A hand screw clamps slabs on a dolly, and this part holds that screw in a hollow post. Depths run inward along the screw's axis from the post's outer face.

- The outer wall is 3.2 mm thick, with a 19.05 mm hole on the axis and two 5.2 mm holes 15.9 mm to either side for 10-24 screws, 12.7 mm long. The side walls are 57.15 mm apart. The part enters through a 54 mm opening opposite.
- The screw is 5/8-11 and runs dry. An 18.5 mm collar near its tip must stop at depth 34.9; behind it, a hexagon 15.8 mm over corners runs on for 18.5 mm.
- The pad's flat back, 26 mm across, then stands at depth 38.9 and must be held roughly square.
- Loads: 3.8 kN outward along the screw. A slipping slab also drags the pad sideways with up to 2.7 kN, at depth 113.
- Wet and gritty. 1,500 a year.

The post's wall alone would hold 1.4 turns of thread. This nut gives 15.9 mm, or 6.9 turns, and sits inside, so the clamp force presses it onto the wall instead of pulling on the two small screws.

Its flange is 50.8 mm across and 9.5 mm thick: small enough for the 54 mm opening, wide enough to bear close to the side walls. An 18.95 mm pilot centres it.

A 25.4 mm nose reaches to depth 38.5, 0.4 mm short of the withdrawn pad, and so keeps it square. Its 16.1 mm bore clears the hexagon and backs the screw's crests. The side load then acts 78 mm from support; from the thread alone it would be 97. A 19 mm recess, 3.6 mm deep, stops the collar.

Apart from the two tapped screw holes, all of this is round, so it is turned from free-cutting steel, with guide and thread in one chucking, then zinc plated.

The part in CadQuery (millimetres):

```python
"""Clamp nut. The flange bears on the inside of the post's outer wall, and the pilot stands in that wall.
The nose guides the screw, and holds the withdrawn pad square. Origin: the nose's tip."""

import cadquery as cq

INCH = 25.4
LEAD_IN = 0.5  # chamfer on bores, spigots and shaft ends
TUBE_WALL = INCH / 8
UNC_10 = (0.19 * INCH, INCH / 24)
UNC_5_8 = (5 / 8 * INCH, INCH / 11)
CLAMP_NUT_D = 2 * INCH  # bears close to the post's side walls
CLAMP_NUT_FLANGE = 3 / 8 * INCH
CLAMP_NUT_LENGTH = 38.5
CLAMP_NUT_THREAD = 5 / 8 * INCH
NOSE_D = INCH
GUIDE_BORE = 16.1  # in the nose: it backs the screw's crests against a side load
STOP_RECESS = (19, 3.6)  # across and deep: the screw's collar stops on its floor, with the pad's back 0.4 off the nose
PILOT_D = 18.95
BUTTON_SPACING = 1.25 * INCH
FLANGE_TO = CLAMP_NUT_LENGTH - TUBE_WALL
GUIDE_TO = CLAMP_NUT_LENGTH - CLAMP_NUT_THREAD

across, deep = STOP_RECESS
nut = (
    cq.Workplane("XY")
    .circle(NOSE_D / 2)
    .extrude(FLANGE_TO)
    .faces(">Z")
    .workplane()
    .circle(CLAMP_NUT_D / 2)
    .extrude(-CLAMP_NUT_FLANGE)
    .faces(">Z")
    .workplane()
    .circle(PILOT_D / 2)
    .extrude(TUBE_WALL)
)
nut = nut.edges(cq.selectors.RadiusNthSelector(-1)).chamfer(LEAD_IN)
nut = nut.faces("<Z or >Z").edges().chamfer(LEAD_IN)
nut = nut.faces(">Z").workplane().hole(UNC_5_8[0])
nut = nut.faces("<Z").workplane().cboreHole(GUIDE_BORE, across, deep, GUIDE_TO)
floor = nut.edges("%CIRCLE").edges(
    cq.selectors.BoxSelector((-across, -across, deep - LEAD_IN), (across, across, deep + LEAD_IN))
)
nut = floor.edges(cq.selectors.RadiusNthSelector(0)).chamfer(LEAD_IN)
nut = nut.faces(">Z").workplane(origin=(0, 0, 0)).rarray(BUTTON_SPACING, 1, 2, 1).hole(UNC_10[0])

result = nut
```
